This part does two jobs on the left side of an acrylic water tank: it carries the scanning frame, and it is what one of two people lifts by. The empty tank weighs up to 60 kg, so allow 300 N upwards. It is never lifted full.

The tank's side is a flat face 675 long, of which the middle 645 is one sheet. Measure from that face and its middle. Two threaded brass inserts hold the frame's jacks, 25 out and 295 to each side. Their bodies are 13.9 in diameter and 16 long, under an 18 mm collar that rests on top. Each takes up to 350 N down, when somebody leans on a corner of the frame. A 36 mm hand wheel turns above each insert and a 26 mm knob below. A rail runs 25 above the top face, from 9 to 41 out. It gets splashed and handled with wet hands. We build 100 a year.

Acrylic bonds to the tank with the same cement as its other joints, so I rout the ledge from 20 mm cast sheet. It is 630 long and stands out 62.

Two slots of 110 × 26 take the hands, 190 to each side of the middle and well clear of the wheels. They leave a bar 22 wide at the outer edge, and fingers that come up from below curl over it under the rail. With 300 N on that bar, 51 from the tank, the cemented face sees 300 × 51 / (630 × 20² / 6) = 0.36 MPa.

The inserts get 14 mm holes right through, with a small lead-in, which leaves a thin gap for the bond. The outer corners are rounded to 25 and the outer edges bevelled by 5 on both faces, since people brush past them. A lift presses wet fingers against the slots' edges with 150 N a hand, and sharp ones would cut into them, so these are rounded by 3 on both faces.

The model, in build123d:

```python
"""Left ledge."""

from build123d import *

tank_w = 645
ledge_t = 20
ledge_w = 62
ledge_l = 630
ledge_r = 25
ledge_bevel = 5
grip_x, grip_y, grip_l, grip_w = 27, 190, 110, 26
grip_round = 3  # wet fingers lift by these edges
level_y = 295
insert_d = 14
rail_x = 347.5
Z = Vector(0, 0, 1)
CUT, SIDES = Mode.SUBTRACT, (-1, 1)


def span(size, middle=0):
    return middle - size / 2, middle + size / 2


def on(point, way=Z, side=None):
    """The place at point with its z along way and its x along side."""
    return Location(Plane(point, side, way) if side else Plane(point, z_dir=way))


def block(xs, ys, zs, r=0, along="Z", mode=Mode.ADD):
    """An extruded rectangle, with corners of radius r along one axis."""
    plane, us, vs, ws = {"X": (Plane.YZ, ys, zs, xs), "Y": (Plane.ZX, zs, xs, ys), "Z": (Plane.XY, xs, ys, zs)}[along]
    with BuildSketch(plane.offset(min(ws))) as outline:
        with Locations((sum(us) / 2, sum(vs) / 2)):
            size = abs(us[1] - us[0]), abs(vs[1] - vs[0])
            RectangleRounded(*size, r) if r else Rectangle(*size)
    extrude(outline.sketch, abs(ws[1] - ws[0]), dir=plane.z_dir, mode=mode)


def boss(d, point, way, length, mode=Mode.ADD):
    with Locations(on(point, way)):
        Cylinder(d / 2, length, align=(Align.CENTER, Align.CENTER, Align.MIN), mode=mode)


def hole(d, point, way, depth, lead=0):
    """A hole from point along way, with a lead-in chamfer at its mouth."""
    boss(d, point, way, depth, CUT)
    if lead:
        with Locations(on(point, way)):
            Cone(d / 2 + lead, d / 2, lead, align=(Align.CENTER, Align.CENTER, Align.MIN), mode=CUT)


with BuildPart() as part:
    block((0, ledge_w), span(ledge_l), (0, ledge_t))
    fillet(part.edges().filter_by(Axis.Z).group_by(Axis.X)[-1], ledge_r)
    rims = part.faces().filter_by(Axis.Z).edges()
    chamfer([e for e in rims if e.center().X > 1], ledge_bevel)
    with BuildSketch():
        with Locations((grip_x, -grip_y), (grip_x, grip_y)):
            SlotOverall(grip_l, grip_w, rotation=90)
    extrude(amount=ledge_t, mode=CUT)
    rims = part.faces().filter_by(Axis.Z).edges()
    fillet([e for e in rims if 1 < abs(e.center().Y) < level_y], grip_round)
    for s in SIDES:
        hole(insert_d, (rail_x - tank_w / 2, s * level_y, ledge_t), -Z, ledge_t, 0.5)

result = part.part
```
